A prosthetic wrist is locked by a latch that the user presses with one finger. Design the latch. x runs toward the hand from the fixed ring's face; z points outward from the wrist's axis.

- It slides along z in a slot of the turning part, 12.4 wide, x 0.3 to 5.7, floor at z 15.
- It locks into a fixed ring with 52 inner tooth spaces, from radius 21 to 22.6 and x −3 to 0. Each space is 1.7 wide at its mouth and 0.9 at its root.
- A spring 3.6 across, standing on the slot's centreline at x 2.9, pushes it outward with about 4 N. The spring's top is at z 19.5 when locked.
- The wrist is 56 across. The hand's collar leaves an opening 18.6 wide, up to x 5.9.
- The turning part's rim is at radius 22.
- It holds 2 N m of twist.
- 150 a year, for use at −5 to 50 °C.

Two newton metres at 21.7 mm radius is 92 N on the teeth. One tooth would be marginal in plastic, so the pawl has five. Each is 1.6 wide at its root and 3.1 thick, so the shear is 92 / 25 = 3.7 MPa. The part is solid PETG, printed with the teeth in the layer plane so that this load does not peel layers apart.

The teeth taper, and the spring seats them with little play. They engage by 1.45 mm. The foot stands at z 17, so it meets the slot's floor after 2 mm, with the teeth clear by about half a millimetre.

The body is 12 wide and 5.2 thick, which leaves 0.2 to the slot. A pocket 2.5 deep in its foot keeps the spring in place. Outside the rim it widens to an 18 mm tab with rounded edges. The tab stands 8 above the wrist, so a finger finds it without looking.

The part in FreeCAD (millimetres):

```python
"""Release slider."""

import math
import FreeCAD as App
import Part
from FreeCAD import Vector

PLAY = 0.2  # between printed pieces
ROTOR_X = (0.3, 7)
LOCK_TEETH = 52
LOCK_TIP_R = 21
LOCK_ROOT_R = 22.6
LOCK_THICK = 3
PAWL_TEETH = 5
SLIDER_WIDTH, SLIDER_THICK, SLIDER_FOOT, TAB_WIDTH, TAB_FOOT, TAB_TOP = 12, 5.2, 17, 18, 25, 36
LOCK_SPRING_D = 3.6
LOCK_SPRING_Z = (5.5, 19.5)


def block(x0, x1, y0, y1, z0, z1):
    return Part.makeBox(x1 - x0, y1 - y0, z1 - z0, Vector(x0, y0, z0))


def post(x, y, z0, z1, d):
    return Part.makeCylinder(d / 2, z1 - z0, Vector(x, y, z0))


def polar(r, angle):
    return r * math.cos(math.radians(angle)), r * math.sin(math.radians(angle))


def lock_points(tip, root, thin, teeth):
    """Corners of the lock's tooth spaces, or of the pawl's teeth, which are thinner; one of them points to +y."""
    step = 360 / LOCK_TEETH
    return [polar(r, 90 + (k + f) * step) for k in teeth for r, f in ((tip, thin - 0.34), (root, thin - 0.16), (root, 0.16 - thin), (tip, 0.34 - thin))]


x0, x1, half = ROTOR_X[0], ROTOR_X[0] + SLIDER_THICK, PAWL_TEETH // 2
teeth = lock_points(LOCK_TIP_R - 0.04, LOCK_ROOT_R - 0.15, 0.02, range(-half, half + 1))
edge = SLIDER_WIDTH / 2

tab = block(x0, x1, -TAB_WIDTH / 2, TAB_WIDTH / 2, TAB_FOOT, TAB_TOP)
corners = [e for e in tab.Edges if e.CenterOfMass.z > TAB_TOP - 0.1 and e.BoundBox.YLength < 0.1]
tab = tab.makeFillet(3, corners)
rim = [e for e in tab.Edges if e.CenterOfMass.z > TAB_TOP - 0.1 and abs(e.CenterOfMass.y) < 1]
tab = tab.makeFillet(1.8, rim)

body = block(x0, x1, -SLIDER_WIDTH / 2, SLIDER_WIDTH / 2, SLIDER_FOOT, TAB_FOOT + 1)

points = [(edge, SLIDER_FOOT), (edge, teeth[0][1] - 0.1), *teeth, (-edge, teeth[0][1] - 0.1), (-edge, SLIDER_FOOT)]
back = PLAY - LOCK_THICK
profile = Part.makePolygon([Vector(back, y, z) for y, z in points + points[:1]])
pawl = Part.Face(profile).extrude(Vector(x0 - back, 0, 0))

slider = tab.multiFuse([body, pawl]).removeSplitter()
slider = slider.cut(post((x0 + x1) / 2, 0, SLIDER_FOOT, LOCK_SPRING_Z[1], LOCK_SPRING_D + 0.2))

result = slider
Part.show(result)
```
